Dust thrown down by a 380 mm sanding disc has to be caught below the table and led to a hose. Measured from the deck below the paper's face and the disc's centre (x forward, y to the right, z up), the disc's centre is at z 270; the deck has M6 threads at x 6, y ±192, and slots 26 mm wide and 4.5 mm long at x 143, y -144, 0 and 144; the cover behind has its back at x -32, legs with inner faces at y ±197, and feet at y ±193 to ±211 that reach forward to x -10. A flat apron stands at x 2.5 to 4 above, a hose spigot with an 82 mm bore at its root joins on the right at x 44, z 62, the table tilts down to the plane x + z = 235, and users take this part off at every paper change, 1,500 machines a year.

The space is a wedge under the tilted table, so the front leans back 30 degrees from x 135. At its top, x 5 and z 225, the sum is 230, still under the table's plane.

The hood carries only air, dust and the hose, so 1.5 mm DC01 is enough, laser cut, folded and powder coated. The front and sides stiffen each other at their bends. The sides stand at ±175 mm, and the right one has the 82 mm port.

Behind the apron the sides stop near z 110 and flare outward at 45 degrees toward the cover's legs. The disc is only about 122 mm to each side there, so it fits between them.

Three 24 mm tongues hook 8 mm into the deck's slots and hold the front without screws. Two flanges with 6.6 mm holes take the M6 bolts and are notched round the cover's feet.

The part in CadQuery (millimetres):

```python
"""Hood."""

from math import cos, radians, sin, tan
import cadquery as cq

SHEET, SHEET_R = 1.5, 1.5  # thickness, inner bend radius
CORNER_GAP = 0.5  # between the flare's front edge and the apron
CLEAR = {4: 4.5, 5: 5.5, 6: 6.6, 8: 9}  # clearance holes
HOOD_X, HOOD_HALF, HOOD_LEAN, HOOD_REAR = 135, 175, 30, -30
HOOD_FOOT_Y, HOOD_FOOT_X, HOOD_FOOT_R = 201, 126, 22
HOOD_NOTCH = (-5, 190)  # room for the cover's foot
HOOD_BOLTS = [(6, s * 192) for s in (-1, 1)]
FLARE_Z, FLARE, FLARE_LEAD = 110, 14, (7, 16)  # the sides flare at 45 degrees toward the cover's legs
APRON_X = 2.5
APRON_FRONT = APRON_X + SHEET
TONGUE_W, TONGUE_X, TONGUE_Y, TONGUE_DEPTH, TONGUE_ROOT = 24, 144, (-144, 0, 144), 8, 10
SPIGOT_AT, PORT_D = (44, 62), 82


def mirrored(half):
    return [(-u, v) for u, v in reversed(half)] + list(half)


def band(workplane, points, t, r):
    """The section of a bent sheet of thickness t and inner radius r, along its middle line."""
    corners = [cq.Vector(*p) for p in points]
    ways = [(b - a).normalized() for a, b in zip(corners, corners[1:])]
    setbacks = [0] + [(r + t / 2) * tan(u.getAngle(v) / 2) for u, v in zip(ways, ways[1:])] + [0]
    left, right = [], []
    for i, way in enumerate(ways):
        a = corners[i] + way * setbacks[i]
        b = corners[i + 1] - way * setbacks[i + 1]
        n = cq.Vector(-way.y, way.x) * (t / 2)
        left.append((a + n, b + n))
        right.insert(0, (b - n, a - n))

    section = workplane.moveTo(left[0][0].x, left[0][0].y).lineTo(left[0][1].x, left[0][1].y)
    for a, b in left[1:]:
        section = section.tangentArcPoint(a, relative=False).lineTo(b.x, b.y)
    section = section.lineTo(right[0][0].x, right[0][0].y).lineTo(right[0][1].x, right[0][1].y)
    for a, b in right[1:]:
        section = section.tangentArcPoint(a, relative=False).lineTo(b.x, b.y)
    return section.close()


def on_hood(up, depth=0):
    """x and z of a point that lies up the hood's slope from the deck, and depth behind its outer face."""
    a = radians(HOOD_LEAN)
    return HOOD_X - up * sin(a) - depth * cos(a), up * cos(a) - depth * sin(a)


HOOD_BEND = SHEET + SHEET_R
HOOD_TOP = (on_hood(0, SHEET)[0] - APRON_FRONT) / sin(radians(HOOD_LEAN))
HOOD_SLOPE = (3, 7, HOOD_TOP - 9, HOOD_TOP)  # up the slope: lower edge, start and end of the side bends, top edge
FLARE_SECTION = [(HOOD_HALF - SHEET / 2, FLARE_Z - HOOD_BEND), (HOOD_HALF - SHEET / 2, FLARE_Z), (HOOD_HALF - SHEET / 2 + FLARE, FLARE_Z + FLARE)]
FLARE_FRONT = APRON_X - CORNER_GAP
HOOD_FOOT_SECTION = [(HOOD_HALF - SHEET / 2, HOOD_BEND + 1), (HOOD_HALF - SHEET / 2, SHEET / 2), (HOOD_FOOT_Y, SHEET / 2)]
TONGUE_SECTION = [on_hood(TONGUE_ROOT, SHEET / 2), on_hood(SHEET / 2 * tan(radians(45 + HOOD_LEAN / 2)), SHEET / 2), (TONGUE_X, SHEET / 2), (TONGUE_X, -TONGUE_DEPTH)]


def hood_side(side, port):
    low, top = on_hood(HOOD_SLOPE[1], HOOD_BEND), on_hood(HOOD_SLOPE[2], HOOD_BEND)
    root, shoulder = FLARE_SECTION[0][1], top[1] - (top[0] - APRON_FRONT) * tan(radians(HOOD_LEAN))
    outline = [(HOOD_REAR, HOOD_BEND), (HOOD_FOOT_X, HOOD_BEND), (HOOD_FOOT_X, low[1]), low, top, (APRON_FRONT, shoulder), (APRON_FRONT, root), (HOOD_REAR, root)]
    wall = cq.Workplane("XZ", origin=(0, side * HOOD_HALF, 0)).polyline(outline).close()
    if port:
        wall = wall.pushPoints([SPIGOT_AT]).circle(PORT_D / 2)
    return wall.extrude(side * SHEET)


edge, start, end, top = HOOD_SLOPE
flare_plane = cq.Plane((HOOD_REAR, *FLARE_SECTION[-1]), xDir=(1, 0, 0), normal=(0, 1, -1))
slope = cq.Plane((HOOD_X, 0, 0), xDir=(0, 1, 0), normal=(-sin(radians(HOOD_LEAN)), 0, cos(radians(HOOD_LEAN))))
rear = (HOOD_REAR, 0, 0)

foot = (
    band(cq.Workplane("YZ", origin=rear), HOOD_FOOT_SECTION, SHEET, SHEET_R)
    .extrude(HOOD_FOOT_X - HOOD_REAR)
    .edges("|Z and >X and >Y")
    .fillet(HOOD_FOOT_R)
)
notch = cq.Workplane("XY").box(HOOD_X, HOOD_X, SHEET, centered=False).translate((HOOD_NOTCH[0] - HOOD_X, HOOD_NOTCH[1], 0))
foot = foot.cut(notch)

flare = band(cq.Workplane("YZ", origin=rear), FLARE_SECTION, SHEET, SHEET_R).extrude(FLARE_FRONT - HOOD_REAR)
# leads the cover's back down behind it
lead = cq.Workplane(flare_plane).polyline([(0, 0), (FLARE_LEAD[0], 0), (0, FLARE_LEAD[1])]).close().extrude(SHEET, both=True)
flare = flare.cut(lead)

hood = foot.union(flare).mirror("XZ", union=True)
hood = hood.cut(cq.Workplane("XY").pushPoints(HOOD_BOLTS).circle(CLEAR[6] / 2).extrude(SHEET))

for side in (-1, 1):
    hood = hood.union(hood_side(side, port=side > 0))

wrap = mirrored([(HOOD_HALF - SHEET / 2, SHEET / 2), (HOOD_HALF - SHEET / 2, HOOD_BEND + 1)])
hood = hood.union(band(cq.Workplane(slope).workplane(offset=start), wrap, SHEET, SHEET_R).extrude(end - start))
hood = hood.union(
    cq.Workplane(slope)
    .workplane(offset=edge)
    .center(0, SHEET / 2)
    .rect(2 * (HOOD_HALF - HOOD_BEND - SHEET), SHEET)
    .extrude(top - edge)
)

for y in TONGUE_Y:
    hood = hood.union(band(cq.Workplane("XZ", origin=(0, y, 0)), TONGUE_SECTION, SHEET, SHEET_R).extrude(TONGUE_W / 2, both=True))

result = hood
```
